- Guides and holds the sliding catch at one end of a server bezel.
- Datum: x inwards from the frame's end, y from mid-height, z back to the server's face at 26 mm.
- Slider: body from x = 7.3 to 17.6, y = -10.7 to 6.7, top at z = 21.5, stepped down to 19.8 for x below 9.5. It rises 4 mm and must stop at both ends. Its catch leaves outwards between y = -5.1 and 0.9, its tail inwards between -8.3 and -5.5.
- Spring: 4.2 mm across, axis at x = 11.7, z = 19.3; its upper end rests on this part at y = 3.7.
- Keeper on the server: 30.8 high, centred, z = 17 to 23.8, inner edge x = 4.7 up to y = 5.5, sloping back to x = 1.4 from y = 7.6 up; to be straddled.
- Lock nut: 15.2 mm over corners at (26, -4.5), up to z = 15.1, at any angle. It stands on the frame's lock boss, up to 22.4 mm across and z = 12.6. The lock's cam reaches 9.8 mm from that axis, z = 17.5 to 19, and makes a quarter turn from pointing up to pointing at the frame's end.
- Frame: floor at z = 15.3 at the end, falling inwards at 11 degrees, with a 30-degree facet from y = -3.5, z = 1.7; flanges 39 mm apart; 3 mm screws at x = 13.7, z = 17 (lower) and 19.5 (upper).
- Load: the catch pushes the slider toward the server with 100 N. When the bezel is lifted, the keeper presses the lower ear down with 100 N.
- V-0; 100,000 a year.

The pull decides the roof. Where the slider steps down, a beam 3.5 mm thick bears on it. Over the 11.6 mm opening for the catch, taken as simply supported, it sees 100 × 11.6 / 4 / 8 = 36 MPa, against a yield of about 55 for PC-ABS V0.

The catch pulls 10 mm outside the screws, which would tip the block. A heel reaching to x = 28 stands on the frame, 14 mm inside the screws, and takes about 71 N.

The guide opens along the mould's pull, with 0.15 mm a side for the slider, and its end walls are the stops. Two prongs with sloping tips pass behind the spring as the housing is lowered, and take it over. Ears about 31.4 mm apart straddle the keeper. The lower one takes the lifting load 2.5 mm out from the wall: 100 × 2.5 / 18 = 14 MPa, even without the flange behind it.

A round relief of 17.4 mm clears the nut at any angle. Side cores form the two screw bosses.

The model, in CadQuery:

```python
"""Latch housing. Here x runs outwards from the frame's end, so places inside it are negative; SWEEP_X and LOCK_X run from the bezel's middle."""

from math import copysign, radians, tan
import cadquery as cq

LENGTH, HEIGHT, DEPTH = 440, 42, 26
TIP, EDGE = LENGTH / 2, HEIGHT / 2
WALL = 1.7
RIM = 1.5
DRAFT_IN = 1.5
EDGE_R = 2.3
SWEEP_X, SWEEP = 150, 11  # the band sweeps back toward both ends
CREASE_Y, FACET = -3, 30  # the facet above the band
KEEPER_H, KEEPER_Z, KEEPER_PLAY = 30.8, (17, 23.8), 0.2  # height, front and rear face, play to the ears and the catch's barb
KEEPER_Y = -6.4  # lower edge of the gap in the keeper's inner edge that lets the catch through, 12 high and 5 deep
HOLD_Z = KEEPER_Z[1] + KEEPER_PLAY
LOCK_X = 194
LOCK_Y = -4.5
LOCK_L = 5.5
BOSS_Z = 12.6
NUT_H = 2.5
LOCK_Z = BOSS_Z - WALL
STOP_T = 1.1
CAM_GAP = 0.4
NUT_ROOM, NUT_ROOM_Z = 17.4, BOSS_Z + NUT_H + 0.5  # the tightened nut stands at any angle
CAM_REACH = 9.4
CAM_LOBE = (-3.4, 0.6)
CAM_Z = LOCK_Z + LOCK_L + STOP_T
SKIN, RIB_T, ROOT_R, FIT = 1.7, 1.2, 0.4, 0.1  # plastic wall, rib, root radius, play a side in a seat
DRAFT, SHUT, BASE = 1, 3, 10  # draft, draft where steel shuts on steel, a level below the blocks' seats
PILOT_D = 2.45
PILOT_Y = 12.3
EAR_Y, EAR_R, EAR_OUT = KEEPER_H / 2 + KEEPER_PLAY, 2.4, (1.1, 2)  # how far the ears pass the frame's tips, at the bezel's other end and at this one
LEAD_IN = 30  # slope at the tips of the ears
FIN_Y, FIN_L, FIN_Z = (16.5, 18.2), 23.8, (22.5, 25.3)
HOUSING_X, HOUSING_Z, FLARE_X, CAP_Y = (-20, -5), (13, 23.5), -1.7, 9.3
CEILING, THICK_SKIN = HOUSING_Z[1] - SKIN, 2.4
LATCH_SCREWS, LATCH_BOSS_D = {-1: (-13.7, 17), 1: (-13.7, 19.5)}, 6.2
HEEL_X, HEEL_Y, HEEL_Z = -28, -16.2, 13.5  # a heel between lower flange and lock boss takes the pull's leverage off the screws
SIGHT_Y, BRACE_Y, TOES_Y = (-7.2, 0.3), (-8.4, 4.6), (5.5, 9.3)  # spring window, the rib beside it, two toes by the lock
SLOPE_X, SLOPE_Y, SLOPE_H, CURB_Y = (-14.6, -6.3), (0.6, 5.2), 0.8, -12  # the top rises beyond the window; a curb runs up to the tail's notch
PANELS = [((-17.3, -11.1), (-11.1, -9.2)), ((-11.1, -6.2), (5.4, 6.5)), ((-17.3, -7.3), (7.5, CAP_Y))]  # shallow recesses in the top
STROKE, PLAY, RUN = 4, 0.3, 0.15  # room beside what moves, and play a side in the greased guide
SLIDER_X = (-15.6, -7.3)
SLIDER_Y = (-10.7, 6.7)
SLIDER_PARTING = 16.8
GUIDE_X, ARM_Z, ARM_R, LIFT_PLAY = -17.6, 19.8, 0.8, 0.2
BEAM_X, BEAM_Z = -9.4, ARM_Z + LIFT_PLAY  # a beam under the roof, on which the slider bears when the bezel is pulled
TAIL_W = 2.8
TAIL_Y = LOCK_Y - CAM_LOBE[1] - CAM_GAP
BARB_R = 1
CATCH_Y = (KEEPER_Y + BARB_R - 0.1, 0.9)
SPRING_X, SPRING_Z, SPRING_Y = -11.7, 19.3, SLIDER_Y[0] + SKIN
SPRING_D = 4.2
FITTED = 12.7


def slope(degrees):
    return tan(radians(degrees))


def around(middle, width):
    return middle - width / 2, middle + width / 2


def grown(span, by):
    return span[0] - by, span[1] + by


def outline(corners, turn=1):
    """A sketch through corners (u, v) or (u, v, radius), counterclockwise; turn=-1 reverses u."""
    corners = [(turn * c[0], *c[1:]) for c in corners]
    if sum(a[0] * b[1] - b[0] * a[1] for a, b in zip(corners, corners[1:] + corners[:1])) < 0:
        corners.reverse()
    points = [c[:2] for c in corners]
    sketch = cq.Sketch().polygon(points + points[:1])
    for u, v, r in (c for c in corners if c[2:] and c[2]):
        sketch = sketch.vertices(cq.selectors.NearestToPointSelector((u, v, 0))).fillet(r).reset()
    return sketch


def prism(corners, z, angle=DRAFT):
    """An outline at the first z that narrows toward the second."""
    way = copysign(1, z[1] - z[0])
    plane = cq.Plane((0, 0, z[0]), (way, 0, 0), (0, 0, way))
    return cq.Workplane(plane).placeSketch(outline(corners, way)).extrude(abs(z[1] - z[0]), taper=angle)


def slab(corners, y, angle=DRAFT):
    """An outline (x, z) at the first y that narrows toward the second."""
    way = copysign(1, y[1] - y[0])
    plane = cq.Plane((0, y[0], 0), (-way, 0, 0), (0, way, 0))
    return cq.Workplane(plane).placeSketch(outline(corners, -way)).extrude(abs(y[1] - y[0]), taper=angle)


def pad(x, y, z, r=0, angle=DRAFT):
    """The same as a prism for a rectangle."""
    return prism([(x[0], y[0], r), (x[1], y[0], r), (x[1], y[1], r), (x[0], y[1], r)], z, angle)


def post(at, d, z, angle=DRAFT):
    """The same for a circle."""
    length = abs(z[1] - z[0])
    way = cq.Vector(0, 0, z[1] - z[0])
    return cq.Workplane(obj=cq.Solid.makeCone(d / 2, d / 2 - length * slope(angle), length, cq.Vector(*at, z[0]), way))


def cross_pin(at, d, y, angle=DRAFT):
    """A round pin along y, at (x, z)."""
    length = abs(y[1] - y[0])
    way = cq.Vector(0, y[1] - y[0], 0)
    return cq.Workplane(obj=cq.Solid.makeCone(d / 2, d / 2 - length * slope(angle), length, cq.Vector(at[0], y[0], at[1]), way))


def section(corners, plane, span):
    """An outline on XZ or YZ, run between two y or two x."""
    if plane == "XZ":
        return slab(corners, span, 0)
    return cq.Workplane("YZ", origin=(span[0], 0, 0)).placeSketch(outline(corners)).extrude(span[1] - span[0])


def end_room():
    """The room between the flanges for the end block, behind the swept band and one sloping facet."""
    side, top, (x0, x1) = EDGE - RIM - FIT, DEPTH + 15, (HEEL_X - 5, 5)
    sweep_x, knee = SWEEP_X - WALL * slope(SWEEP / 2) - TIP, CREASE_Y - WALL * slope(FACET / 2)
    z0, z1 = (WALL + (x - sweep_x) * slope(SWEEP) for x in (x0, x1))
    lean, r = slope(DRAFT_IN), EDGE_R - WALL
    facet_z = (WALL + (side - DEPTH * lean - knee) * slope(FACET)) / (1 - lean * slope(FACET))
    body = section([(-side - (top - DEPTH) * lean, top), (-side + (DEPTH - WALL + 5) * lean, WALL - 5),
                    (knee - 5 / slope(FACET), WALL - 5), (side - (DEPTH - facet_z) * lean, facet_z, r),
                    (side + (top - DEPTH) * lean, top)], "YZ", (x0, x1))
    body = body.intersect(section([(x0, z0), (x1, z1), (x1, top), (x0, top)], "XZ", (-HEIGHT, HEIGHT)))
    # the edge between band and lower flange
    return body.edges(cq.selectors.NearestToPointSelector(((x0 + x1) / 2, -side, (z0 + z1) / 2))).fillet(r)


def housing_outside():
    """The latch housing before it is cored."""
    (x0, x1), (z0, z1), side = HOUSING_X, HOUSING_Z, EDGE + 1
    body = pad((x0, x1), (-side, side), HOUSING_Z, angle=SHUT)
    # the outer wall flares beside the catch
    bend, inner = CATCH_Y[1] + STROKE + 0.8, 2 * x1 - FLARE_X
    body = body.union(prism([(inner, 2 * bend - (CAP_Y - 1.5)), (FLARE_X, CAP_Y - 1.5, 3), (FLARE_X, side), (inner, side)], HOUSING_Z, SHUT))
    body = body.union(prism([(x0 + 0.6, CAP_Y, 3), (x1 - 1, CAP_Y, ROOT_R), (x1 - 1, side), (x0 + 0.6, side)], (z1, DEPTH), SHUT))
    for s, root in (-1, x1 - 1), (1, x1 - 3):  # ears with their lead-in
        for z, angle, inset in (HOUSING_Z, DRAFT, 0), ((z1, DEPTH), LEAD_IN, (z1 - z0) * slope(DRAFT)):
            x, y = EAR_OUT[1] - inset, s * (EAR_Y + inset)
            body = body.union(prism([(root, s * side), (root, y), (x, y, EAR_R - inset), (x, s * side)], z, angle))
    # heel, curb, toes and fin on the side toward the lock
    heel = pad((HEEL_X, x0 + 2), (-side, HEEL_Y), (z0, z1)).intersect(
        section([(HEEL_X, z0), (HEEL_X, HEEL_Z), (x0 + 1, z1), (x0 + 2, z0)], "XZ", (-side, 0)))
    body = body.union(heel)
    body = body.union(pad((HEEL_X, x0 + 2), (-side, HEEL_Y), (z0, BASE - 1)))
    body = body.union(pad((x0 - 0.7, x0 + 2), (CURB_Y, TAIL_Y - TAIL_W + 1), HOUSING_Z, angle=SHUT))
    for y in TOES_Y:
        body = body.union(pad((x0 - 2.2, x0 + 1), around(y, RIB_T), (z0, CAM_Z - 1), ROOT_R))
    return body.union(section([(x0 + 1, FIN_Z[0]), (x0 + 1, FIN_Z[1]), (-FIN_L, FIN_Z[1], 1), (-FIN_L, FIN_Z[0], 1.5)], "XZ", FIN_Y))


def housing_pocket():
    """The slider's guide with its two stops, the ways out for tail and catch, and the spring's seat."""
    z0, seat, lean = HOUSING_Z[0], SPRING_Y + FITTED, (SLIDER_PARTING - HOUSING_Z[0]) * slope(DRAFT)
    y0, y1 = grown((SLIDER_Y[0], SLIDER_Y[1] + STROKE), lean)
    x0, x1 = grown((GUIDE_X, SLIDER_X[1]), RUN + lean)
    pocket = pad((x0, x1), (y0, y1), (z0, CEILING), ROOT_R)
    # the beam, which joins the outer prong
    for x, y in (BEAM_X, (y0 - 1, y1 + 1)), (SPRING_X + RIB_T + PLAY, (seat - 0.04, y1 + 1)):
        pocket = pocket.cut(pad((x, x1 + 1), y, (CEILING, BEAM_Z)))
    # arched ways out, and coring where the outer wall flares
    ways = ((HOUSING_X[0] - 1, x0 + 1), (y0 + 1, LOCK_Y + CAM_REACH - 1)), ((x1 - 1, HOUSING_X[1] + 1), grown((catch_root(), CATCH_Y[1] + STROKE), ARM_R))
    for x, (a, b) in ways:
        pocket = pocket.union(section([(a - 0.2, z0), (a, BEAM_Z, ARM_R), (b, BEAM_Z, ARM_R), (b + 0.2, z0)], "YZ", x))
    pocket = pocket.union(pad((x1 + RIB_T, FLARE_X - SKIN), (CAP_Y - 1, y1 + 0.3), (z0, CEILING), ROOT_R))
    # two prongs, whose sloping tips pass behind the spring and press it
    for s in (-1, 1):
        prong = pad(around(SPRING_X + s * (RIB_T + PLAY), RIB_T), (seat - 0.04, y1 + 1), (CEILING, SPRING_Z - 2)).cut(
            section([(seat - 0.2, SPRING_Z - 0.4), (seat + 1, SPRING_Z - 2), (seat - 0.2, SPRING_Z - 2)], "YZ", HOUSING_X))
        pocket = pocket.cut(prong)
    return pocket


def housing_side_core(side):
    """Coring round the screw boss at one flange, and round the ribs that tie it to roof and walls."""
    (x, z), cap = LATCH_SCREWS[side], HOUSING_X[1] - SKIN - 1
    x0, x1 = grown((HOUSING_X[0], HOUSING_X[1] if side < 0 else FLARE_X), -SKIN - 0.4)
    if side < 0:  # this end takes the pull, and has thicker walls
        y = RIM - EDGE, SLIDER_Y[0] - THICK_SKIN
        roof = HOUSING_Z[1] - THICK_SKIN
        core = slab([(x0, BASE), (x1, BASE), (x1, roof, ROOT_R), (x0, roof, ROOT_R)], y)
    else:
        y = EDGE - RIM, SLIDER_Y[1] + STROKE + SKIN
        roof = DEPTH - SKIN
        core = slab([(x0, BASE), (cap, BASE), (cap, roof, ROOT_R), (x0 + 0.3, roof, ROOT_R)], y)
        core = core.union(slab([(x0 + 1, BASE), (x1, BASE), (x1, CEILING, ROOT_R), (x0 + 1, CEILING)], y))
    core = core.cut(cross_pin((x, z), LATCH_BOSS_D, y[::-1]))
    for (a, b), (c, d) in (around(x, SKIN), (z, DEPTH)), ((x0 - 1, x1 + 1), around(z, SKIN)):
        core = core.cut(slab([(a, c), (b, c), (b, d), (a, d)], y[::-1]))
    return core.union(cross_pin((x, z), PILOT_D, (y[0], side * PILOT_Y), DRAFT / 2))


def nut_room():
    """The relief under the curb for the corners of the lock's nut."""
    return post((LOCK_X - TIP, LOCK_Y), NUT_ROOM, (BOSS_Z, NUT_ROOM_Z), SHUT)


def catch_root():
    """The y of the catch's stem under the barb, where it meets the arm."""
    return CATCH_Y[0] + (HOLD_Z - SLIDER_PARTING) * slope(SHUT)


top = HOUSING_Z[1]
housing = housing_outside().intersect(end_room())
housing = housing.cut(housing_pocket()).cut(housing_side_core(-1)).cut(housing_side_core(1))
housing = housing.cut(nut_room())
# spring window and notch over the tail
for x, y in (around(SPRING_X, SPRING_D - PLAY), SIGHT_Y), ((HOUSING_X[0] - 2, GUIDE_X - 1.2), (TAIL_Y - TAIL_W, TAIL_Y)):
    housing = housing.cut(pad(x, y, (top, CEILING), ARM_R))
housing = housing.union(pad(around(SPRING_X - 3.4, 1.6), BRACE_Y, (top, top + 1), ROOT_R))
housing = housing.union(section([(SLOPE_Y[0], top), (SLOPE_Y[1], top), (SLOPE_Y[1] - 0.1, top + SLOPE_H)], "YZ", SLOPE_X))
for x, y in PANELS:
    housing = housing.cut(pad(x, y, (top, top - 0.7), ROOT_R))

result = housing
```
